A hub in a press actuator holds the screw's thrust bearings and also weighs the pressing force, so nothing fastened to it may touch the parts around it. Its rear end needs closing, to keep the bearing grease from the belt behind it.

From the hub's end face, outward positive:
- hub: 128 mm across, bore 109.97; six M5 threads, 8 deep, on a 119 mm circle
- bearing inner ring: turns, ends at -5
- shaft sleeve: 60 mm across, turning at 337 rpm
- shaft seal: 60 x 80 x 8 mm, to be held coaxial with the sleeve
- locknut: 70 mm across, turns, begins at +17
- fixed plate round the hub: opening 134 mm

It carries no bearing force, only grease pressure during relubrication. 80 a year.

The cap has to centre a seal and stay out of everyone's way. C45 turned from bar does that. Spigot, face and seal bore are cut in one chucking, so that the seal runs true to the hub.

The spigot is 109.93 mm across and 3 long, which leaves 2 mm to the turning bearing ring. The flange matches the hub at 128 mm, so 3 mm of air remains to the fixed plate and no force passes there. It is 6 mm thick, which lets an M5 x 12 screw reach 6 mm into the hub.

A boss of 100 mm carries on to 14 mm and makes room for the seal in its 80 mm bore. A lip 3 mm thick, with a 64 mm opening, stops the seal and clears the sleeve by 2 mm. The locknut is still 3 mm away. The boss also leaves 5 mm beside the screw heads, which stay below its end.

The model, in FreeCAD:

```python
"""Bearing cap."""

import math
import FreeCAD as App
import Part
from FreeCAD import Vector

CLEARANCE = {2: 2.2, 4: 4.5, 5: 5.5, 6: 6.6, 8: 9, 10: 11}
PILOT_PLAY = 0.04
EDGE, LEAD_IN = 0.5, 1
HUB_D = 128
THRUST_D = 110
CUP_BORE = THRUST_D - 0.03
CAP_T, CAP_H, CAP_BOSS_D = 6, 14, 100
CAP_SPIGOT, CAP_BORE, CAP_LIP = 3, 64, 3
CAP_CIRCLE = 119
CAP_SCREWS = 6
SEAL_D = 80


def contour(*corners):
    """A turned contour of (diameter, z) points; a third number chamfers that corner. The ends meet the end faces."""
    points = []
    for before, (d, z, *cut), after in zip((None, *corners), corners, (*corners[1:], None)):
        for other in (before, after) if cut else ():
            if other is None:
                points.append((d - 2 * cut[0], z))
            else:
                part = abs(cut[0]) / math.hypot((other[0] - d) / 2, other[1] - z)
                points.append((d + (other[0] - d) * part, z + (other[1] - z) * part))
        points += [] if cut else [(d, z)]
    return points


def section(outside, inside):
    """Half section between two contours that both run upward."""
    points = [Vector(d / 2, 0, z) for d, z in outside + inside[::-1]]
    return Part.Face(Part.makePolygon(points + points[:1]))


def circle_of(d, count, start=0):
    return [(d / 2 * math.cos(a), d / 2 * math.sin(a)) for a in (math.radians(start + 360 * k / count) for k in range(count))]


CAP_HOLES = circle_of(CAP_CIRCLE, CAP_SCREWS)
CAP_OUTSIDE = contour((CUP_BORE - PILOT_PLAY, -CAP_SPIGOT, EDGE), (CUP_BORE - PILOT_PLAY, 0), (HUB_D, 0, EDGE), (HUB_D, CAP_T, EDGE),
                      (CAP_BOSS_D, CAP_T), (CAP_BOSS_D, CAP_H, EDGE))
CAP_INSIDE = contour((SEAL_D, -CAP_SPIGOT, -LEAD_IN), (SEAL_D, CAP_H - CAP_LIP), (CAP_BORE, CAP_H - CAP_LIP), (CAP_BORE, CAP_H, -EDGE))

cap = section(CAP_OUTSIDE, CAP_INSIDE).revolve(Vector(0, 0, 0), Vector(0, 0, 1), 360)
cap = cap.cut([Part.makeCylinder(CLEARANCE[5] / 2, CAP_SPIGOT + CAP_H, Vector(x, y, -CAP_SPIGOT)) for x, y in CAP_HOLES])

result = cap
Part.show(result)
```
